A turret must turn from +20° to -350° about home (anticlockwise is plus) and then be stopped. That is more than a full turn, so a fixed stop alone cannot do it. Design the part that makes it possible, 20 a year.

Seen from above, at home, with z = 0 on the turret's flange:

1. The flange is 46 mm across. A neck of 33 mm rises from it and turns with it.
2. A 3 mm pin stands on the flange at 180°, radius 20 mm, 3.2 mm high.
3. A fixed housing lies above at z = 4.2.
4. A fixed nose, 6 mm wide, points at the axis from 270°. Its square tip is 24 mm from the axis, and it spans z = -0.8 to 3.2.
5. The drive pushes with up to 1.5 N m.
6. The part runs dry and must not jam or rust.

A loose ring between pin and nose adds lost motion to the turn. It is flat, so it is cut from 3 mm stainless 304 sheet, then tumbled to slide freely. It fits under the housing with 1.2 mm to spare.

The bore is 33.6 mm, on the 33 mm neck. A lug 6 mm wide reaches out to 28 mm and meets the nose 14.25° either side of it. The ring can thus travel 331.5°. A notch lets the pin move 21° each way before it pushes the ring, which adds 42°. The total is 373.5°, so the turret stops 1.75° beyond each working end.

To share that evenly, the lug stands at 255° at home, which puts it opposite the nose in mid-travel. At the notch a 1.5 mm inner web keeps the ring closed on its neck.

At the stop the lug carries at most 1.5 / 0.024 = 62 N, and less than 20 MPa at its root.

CAD program (build123d, mm):

```python
"""Stop ring. Floats on the turret's flange, round its neck: its lug meets the fixed nose, and its notch lets the turret go on a little."""

import math
from build123d import *

PAN = (-350, 20)  # the turn is made clockwise from home
SPINDLE_SHOULDER_D = 33
PULLEY_HUB_D = 46
PULLEY_PIN_R = 20
RING_PIN = (3, 10)
RING_T = 3
RING_LUG = (6, 28)  # width, reach
RING_PLAY = 21  # lost motion each way


def tan(angle):
    return math.tan(math.radians(angle))


notch = RING_PLAY + math.degrees(math.asin(RING_PIN[0] / 2 / PULLEY_PIN_R))
width, reach = RING_LUG
with BuildPart() as ring:
    with BuildSketch():
        Circle(PULLEY_HUB_D / 2)
        Rectangle(width, reach, rotation=-sum(PAN) / 2, align=(Align.CENTER, Align.MIN))  # furthest from the nose in the middle of the pan
        Polygon((0, 0), (-reach, reach * tan(notch)), (-reach, -reach * tan(notch)), align=None, mode=Mode.SUBTRACT)
        Circle(PULLEY_PIN_R - 1.7)
        Circle(SPINDLE_SHOULDER_D / 2 + 0.3, mode=Mode.SUBTRACT)
    extrude(amount=RING_T)

result = ring.part
```
